Water must not creep along a 2.8 mm wire into a connector on an off-road vehicle. The seal rides on the wire inside a smooth round bore, 6.2 mm just inside its flared mouth and 6.1 mm at 5 mm depth. A metal crimp, 2 mm long and starting 5.8 mm from the mouth, closes to a 3.4 mm bore and has to hold seal and wire together, so that both go in with the terminal. Temperatures run from -30 °C to engine heat, and 60,000 pieces are needed a year.

Silicone stays soft at -30 °C and stands the heat, and it can be pressed in many cavities at once for 60,000 a year.

The bore is 2.4 mm, so the seal grips the 2.8 mm wire by stretch. The body is 5 mm long and 5.2 mm across, with three round ribs 6.7 mm over their crests. On the wire they grow to about 6.9 mm, and the bore then squeezes the rubber by about 17 percent of its thickness. Three ribs give two spares if grit lifts one. Their round crests slide in without rolling over.

A neck 3.5 mm across and 3 mm long reaches forward for the crimp. It is 1 mm longer than the crimp, so the metal closes on the thin neck and never cuts into the ribbed body.

The model, in CadQuery:

```python
"""Wire seal. Z runs forward from the body's rear end, which sits 0.3 mm inside the bore's mouth."""

import cadquery as cq

WIRE_GRIP_D = 2.4
SEAL_L = 5
SEAL_D = 5.2
SEAL_RIB_D = 6.7
NECK_L = 3
NECK_D = 3.5


def make_ribbed(bore, root_d, rib_d, length, ribs):
    """A rubber sleeve with round sealing ribs."""
    pitch = length / ribs
    sleeve = cq.Workplane("XY").circle(root_d / 2).circle(bore / 2).extrude(length)
    rings = (
        cq.Workplane("XZ")
        .pushPoints([(root_d / 2, (i + 0.5) * pitch) for i in range(ribs)])
        .circle((rib_d - root_d) / 2)
        .revolve(360, (0, 0, 0), (0, 1, 0))
    )
    return sleeve.union(rings)


body = make_ribbed(WIRE_GRIP_D, SEAL_D, SEAL_RIB_D, SEAL_L, 3)
neck = (
    cq.Workplane("XY", origin=(0, 0, SEAL_L))
    .circle(NECK_D / 2)
    .circle(WIRE_GRIP_D / 2)
    .extrude(NECK_L)
)

result = body.union(neck)
```
